Two rods keep a palletizer's wrist level, and this part links them at the elbow. It turns freely on a Ø65 shaft, threaded M60 at its end, that stands out from 188 to 294 mm left of the robot's middle plane. From the shaft's axis, the upper rod's pivot lies 440 ahead and 345 above, with the rod's centre 172 left; the lower rod's lies 305 behind and 145 above, with its centre 404 left. Each rod end is an eye 42 mm wide on an overhung Ø40 pin, which runs in this part in 68 mm taper bearings. The lower rod pushes or pulls with up to 12.7 kN, the upper with 6.7 kN. Dusty plant; 300 needed yearly.

The rods run in planes 232 mm apart, so a flat plate won't do. I cast it in ductile iron, with a tail cranked outwards to the lower rod.

Tilting decides the hub. The lower rod pulls about 124 mm outside the outer bearing's load centre, and the inner one's lies 72 mm further in: 12.7 × (124 + 72) / 72 = 34.6 kN on the outer bearing. The hub is therefore 98 mm long and takes two 65 × 100 taper bearings back to back, which spreads those centres.

Each rod boss is Ø112 and 76 mm long. The front one opens to the left and the rear one to the right, so each pin reaches towards its own rod. Hub and front boss are bored from one side, the rear boss from the other.

Between the bosses the plate is 50 mm thick at the rim and sunk from both faces to a web of about 20. Each bearing room has a thread for a grease relief valve.

The part in build123d (millimetres):

```python
"""Triangular plate."""

import math
from collections import namedtuple
from build123d import *

LOWER_ROD_X, LOWER_ROD_Y, LOWER_ROD_Z = -305, 404, 145
UPPER_ROD_X, UPPER_ROD_Y, UPPER_ROD_Z = 440, 172, 345
DRAFT = 1.2
STOCK = 4  # on faces and bores that are machined
CUP_FIT = 0.03  # N7 housings
PITCH = {3: 0.5, 4: 0.7, 5: 0.8, 6: 1, 8: 1.25, 10: 1.5, 12: 1.75, 16: 2, 20: 2.5, 35: 1.5, 36: 2, 60: 2, 9.73: 0.907, 16.66: 1.337}
FORE = (1, 0, 0)
LEFT = (0, 1, 0)
RIGHT = (0, -1, 0)
UP = (0, 0, 1)
DOWN = (0, 0, -1)
HERE, FLIP = Location(), Rot(180, 0, 0)
SIDE, ACROSS = Location(Plane.XZ), Location(Plane.YZ)


def on(x, y, z, way):
    """A place on a face that looks that way."""
    return Location(Plane((x, y, z), x_dir=LEFT if way[0] else FORE, z_dir=way))


def lift(z):
    return Pos(0, 0, z)


def ring(at, circle, angles):
    """Places on a bolt circle: at these angles, or so many, evenly spaced astride the x axis."""
    angles = [(k + 0.5) * 360 / angles for k in range(angles)] if isinstance(angles, int) else angles
    return [at * Pos(circle / 2 * math.cos(math.radians(a)), circle / 2 * math.sin(math.radians(a))) for a in angles]


def corners(w, h):
    return [(x * w / 2, y * h / 2) for x, y in ((-1, -1), (1, -1), (1, 1), (-1, 1))]


def box(x0, x1, y0, y1, r=0):
    return [(x0, y0, r), (x1, y0, r), (x1, y1, r), (x0, y1, r)]


def oblong(w, h, r, x=0, y=0):
    return box(x - w / 2, x + w / 2, y - h / 2, y + h / 2, r)


def outline(points):
    """A face through (x, y) or (x, y, corner radius); a negative radius is a chamfer."""
    edges, ends = [], []
    for before, (x, y, *r), after in zip(points[-1:] + points[:-1], points, points[1:] + points[:1]):
        corner = Vector(x, y)
        a, b = ((Vector(*p[:2]) - corner).normalized() for p in (before, after))
        if r and r[0] < 0:
            ends.append((corner - a * r[0], corner - b * r[0]))
            edges.append(Edge.make_line(*ends[-1]))
        elif r and r[0]:
            half = math.radians(a.get_angle(b)) / 2
            ends.append((corner + a * (r[0] / math.tan(half)), corner + b * (r[0] / math.tan(half))))
            edges.append(Edge.make_three_point_arc(ends[-1][0], corner + (a + b).normalized() * (r[0] / math.sin(half) - r[0]), ends[-1][1]))
        else:
            ends.append((corner, corner))
            edges.append(None)
    lines = [Edge.make_line(a[1], b[0]) for a, b in zip(ends, ends[1:] + ends[:1])]
    return Face(Wire([edge for pair in zip(edges, lines) for edge in pair if edge]))


def turned(profile, at=HERE, mode=Mode.ADD):
    """A profile of (radius, z) or (radius, z, corner radius), revolved."""
    return revolve(at * SIDE * outline(profile), Axis(at), mode=mode)


def rod(places, d, z0, z1, mode=Mode.ADD):
    places = places if isinstance(places, list) else [places]
    add([Solid.make_cylinder(d / 2, z1 - z0, Plane(at * lift(z0))) for at in places], mode=mode)


def end_edges(edge, *ends):
    """The radius at each end, from one size or a pair; a negative one is a chamfer."""
    return dict(zip(ends, edge if isinstance(edge, tuple) else (edge, edge)))


def slab(points, z0, z1, edge=5, at=HERE, widest=None, mode=Mode.ADD):
    """A cast plate: drafted both ways from its widest level, with rounded edges."""
    widest = (z0 + z1) / 2 if widest is None else widest
    edges = end_edges(edge, z0, z1)
    with BuildPart() as plate:
        for z in {z0, z1} - {widest}:
            way = UP if z > widest else DOWN
            half = Solid.extrude(lift(widest) * outline(points), (0, 0, z - widest))
            half = half.draft([f for f in half.faces() if abs(f.normal_at().Z) < 0.5], Plane((0, 0, widest), z_dir=way), DRAFT)
            rim = half.faces().sort_by(Axis((0, 0, 0), way))[-1].edges()
            add(half.fillet(edges[z], rim) if edges[z] > 0 else half.chamfer(-edges[z], None, rim) if edges[z] else half)
    add(at * plate.part, mode=mode)


def cheek(points, y0, y1, edge=5, widest=None, mode=Mode.ADD):
    """A cast plate with its outline in x and z."""
    edges = end_edges(edge, y0, y1)
    slab(points, -y1, -y0, (edges[y1], edges[y0]), SIDE, None if widest is None else -widest, mode)


def boss(at, d, z0, z1, edge=4, widest=None, mode=Mode.ADD):
    """A cast round, drafted both ways from its widest level."""
    widest = z0 if widest is None else widest
    edges = end_edges(edge, z0, z1)
    rim = [(d / 2 - abs(z - widest) * math.tan(math.radians(DRAFT)), z, 0 if z == widest else edges[z]) for z in sorted({z0, widest, z1})]
    turned([(0, z0), *rim, (0, z1)], at, mode)


def limb(rows, radius, along=FORE, wall=0, mode=Mode.ADD):
    """A box girder through rows (station, y0, y1, low, high), crowned for draft at y = 0 if all rows lie astride it, else midway between y0 and y1; with a wall, the room inside it."""
    faces = []
    for station, y0, y1, low, high in rows:
        y0, y1, low, high = y0 + wall, y1 - wall, low + wall, high - wall
        mid = 0 if all(row[1] < 0 < row[2] for row in rows) else (y0 + y1) / 2
        a, b = ((y - mid) * math.tan(math.radians(DRAFT)) for y in (y0, y1))
        points = box(y0, y1, low, high, radius) if wall else [(y0, low - a, radius), (mid, low), (y1, low + b, radius), (y1, high - b, radius), (mid, high), (y0, high + a, radius)]
        faces.append(ACROSS * lift(station) * outline(points) if along == FORE else lift(station) * outline([(x, y, *r) for y, x, *r in points]))
    loft(faces, ruled=True, mode=mode)


Seat = namedtuple("Seat", "at d depth over cored lead keep", defaults=(0, 0, 0, 0))
Pad = namedtuple("Pad", "at w h over cutter", defaults=(STOCK + 1, 20))
Drilled = namedtuple("Drilled", "at d depth thread thread_depth reamed", defaults=(0, 0, False))


def faced(at, d, cored=0, over=STOCK + 1):
    return Seat(at, d, 0, over, cored)


def bored(at, d, depth, cored=None):
    return Seat(at, d, depth, 0, d - 2 * STOCK if cored is None else cored, 1)


def drilled(places, d, depth, reamed=False):
    return [Drilled(at, d, depth, reamed=reamed) for at in places]


def tapped(places, thread, depth, drill=None):
    return [Drilled(at, round(thread - PITCH[thread], 1), drill or depth + 3 * PITCH[thread], thread, depth) for at in places]


def machine(cuts):
    """Takes faces, seats and holes out of the part."""
    for kind in (Pad, Seat, Drilled):
        if shapes := [cut.at * removed(cut) for cut in cuts if isinstance(cut, kind)]:
            add(shapes, mode=Mode.SUBTRACT)


def removed(cut):
    if isinstance(cut, Pad):
        return Solid.extrude(outline([(*p, cut.cutter / 2) for p in corners(cut.w, cut.h)]), (0, 0, cut.over))
    r = cut.d / 2
    if isinstance(cut, Seat):
        mouth = [(r, -cut.lead), (r + cut.lead, 0)] if cut.lead else [(r, cut.over)]
        end = [(cut.keep / 2 - 1, cut.over), (cut.keep / 2 - 1, 0), (cut.keep / 2, -1)] if cut.keep and cut.depth else [(cut.keep / 2, cut.over)]
        profile = [*end, (cut.keep / 2, -cut.depth), (r, -cut.depth), *mouth]
    else:
        mouth = [(r, -cut.thread_depth), (cut.thread / 2, -cut.thread_depth), (cut.thread / 2, 0)] if cut.thread else [(r, 0)]
        profile = [(0, 0), (0, -cut.depth - 0.6 * r), (r, -cut.depth), *mouth]
    return Solid.revolve(SIDE * outline(profile), 360, Axis.Z)


Taper = namedtuple("Taper", "bore outside width cone cup corner roller rollers angle lean apex reach")  # ISO 355
ROD_BEARING = Taper(40, 68, 19, 19, 14.5, 1, 6.6, 22, 13.856, 12.358, -114.304, 126.157)  # 32008
ELBOW_BEARING = Taper(65, 100, 23, 23, 17.5, 1.5, 8, 27, 17, 15.5, -137.5, 154.6)  # 32013
ROD_SEAL = (50, 62, 7)
ELBOW_SEAL = (75, 95, 10)


def on_rim(at, d, depth, way):
    """A place on the rim of a boss, so far behind its face."""
    return on(*((at * lift(-depth)).position + Vector(way) * d / 2), way)


def vent_cuts(at, depth):
    """A pivot's old grease leaves by a relief valve, across the rollers from its nipple; the seals see half a bar at most."""
    return [*tapped([at], 6, 7), *drilled([at], 4, depth)]


Cap = namedtuple("Cap", "d thick circle thread seat spigot")
ROD_CAP = Cap(106, 8, 88, 8, ROD_BEARING.outside, 10.5)
PLATE_CAP = Cap(142, 12, 122, 8, ELBOW_BEARING.outside, 15.5)
ROD_BOSS = 76
ROD_BOSS_D = 112
ROD_GAP = 3
ROD_EYE_WIDTH = 42
ROD_REACH = ROD_BOSS + ROD_GAP + ROD_EYE_WIDTH / 2  # from a rod's middle to the cap face of its boss
PLATE_HUB_Y, PLATE_HUB, PLATE_SEAT, ROD_SEAT = 290, 98, 77.5, 61.5
CUP_LAND, CAGE_ROOM = 1.5, 5  # a cup's thin face rests on this land, 65 and 97 inside, and rollers and cage run free for so far
ROD_VENT = 65


def cap_holes(at, cap, drill=None):
    return tapped(ring(at, cap.circle, 4), cap.thread, 2.5 * cap.thread, drill)


def rod_boss_cuts(at, drill=None):
    cored = ROD_SEAL[1] - 2 * STOCK
    return [faced(at, ROD_BOSS_D + 6, cored), Seat(at, ROD_SEAL[1], ROD_BOSS + 1, 0, cored, 1), bored(at, ROD_BEARING.outside - CUP_FIT, ROD_SEAT, ROD_SEAL[1]),
            Seat(at * lift(-ROD_SEAT), ROD_BEARING.outside - 2 * CUP_LAND, CAGE_ROOM, 0, ROD_SEAL[1]), *cap_holes(at, ROD_CAP, drill)]


PLATE_FRONT_BOSS = on(UPPER_ROD_X, UPPER_ROD_Y + ROD_REACH, UPPER_ROD_Z, LEFT)
PLATE_REAR_BOSS = on(LOWER_ROD_X, LOWER_ROD_Y - ROD_REACH, LOWER_ROD_Z, RIGHT)
PLATE_HUB_AT = on(0, PLATE_HUB_Y, 0, LEFT)
PLATE_VENTS = [on_rim(PLATE_HUB_AT, 148, PLATE_SEAT + 4, DOWN), on_rim(PLATE_FRONT_BOSS, ROD_BOSS_D, ROD_VENT, DOWN), on_rim(PLATE_REAR_BOSS, ROD_BOSS_D, ROD_VENT, UP)]


def cast_triangular_plate():
    with BuildPart() as plate:
        cheek([(40, -52), (UPPER_ROD_X + 30, UPPER_ROD_Z - 38), (UPPER_ROD_X - 12, UPPER_ROD_Z + 48), (-118, 236, 8), (-118, 10, 20), (-45, -48)], 212, 262, 6)
        limb([(LOWER_ROD_X, 314, 362, 96, 195), (-235, 314, 362, 66, 208), (-195, 296, 352, 48, 216), (-140, 228, 286, 22, 228), (-95, 214, 260, 4, 238)], 8)  # the tail is cranked out to the lower rod
        for y0, y1, widest in ((246, 270, 270), (204, 226, 204)):
            cheek([(95, 45, 25), (375, 285, 14), (360, 345, 14), (-78, 218, 18), (-78, 85, 18), (20, 100, 60)], y0, y1, 6, widest, Mode.SUBTRACT)
        limb([(-245, 346, 400, 100, 180), (-195, 332, 400, 78, 190), (-140, 266, 340, 54, 200), (-124, 262, 330, 50, 202)], 8, mode=Mode.SUBTRACT)
        boss(PLATE_HUB_AT, 148, -PLATE_HUB - STOCK, STOCK, 3, -53)
        for at, back in ((PLATE_FRONT_BOSS, ROD_BOSS), (PLATE_REAR_BOSS, ROD_BOSS + STOCK)):
            boss(at, ROD_BOSS_D, -back, STOCK, 3, -36)
            rod(at, ROD_SEAL[1] - 2 * STOCK, -90, 10, Mode.SUBTRACT)
        rod(PLATE_HUB_AT, ELBOW_SEAL[1] - 2 * STOCK, -110, 10, Mode.SUBTRACT)
        rod(on(75, 200, 190, LEFT), 24, 0, 70, Mode.SUBTRACT)  # for the hoist
        slab(oblong(32, 32, 4), -10, 0, 2, on(230, 218, 235, RIGHT) * Rot(0, 0, 40), -10)  # pad
    return plate.part


TRIANGULAR_PLATE_CUTS = [
    faced(PLATE_HUB_AT, 154, ELBOW_SEAL[1] - 2 * STOCK),
    bored(PLATE_HUB_AT, ELBOW_SEAL[1], PLATE_HUB + 1),
    bored(PLATE_HUB_AT, ELBOW_BEARING.outside - CUP_FIT, PLATE_SEAT, ELBOW_SEAL[1]),
    Seat(PLATE_HUB_AT * lift(-PLATE_SEAT), ELBOW_BEARING.outside - 2 * CUP_LAND, CAGE_ROOM, 0, ELBOW_SEAL[1]),
    *[cut for at in PLATE_VENTS for cut in vent_cuts(at, 28)],
    *cap_holes(PLATE_HUB_AT, PLATE_CAP),
    *rod_boss_cuts(PLATE_FRONT_BOSS, ROD_BOSS + 1),
    *rod_boss_cuts(PLATE_REAR_BOSS, ROD_BOSS + 1),
    faced(PLATE_HUB_AT * lift(-PLATE_HUB) * FLIP, 154, ELBOW_SEAL[1] - 2 * STOCK),
    faced(PLATE_REAR_BOSS * lift(-ROD_BOSS) * FLIP, ROD_BOSS_D + 6, ROD_SEAL[1] - 2 * STOCK),
]

with BuildPart() as plate:
    add(cast_triangular_plate())
    machine(TRIANGULAR_PLATE_CUTS)

result = plate.part
```
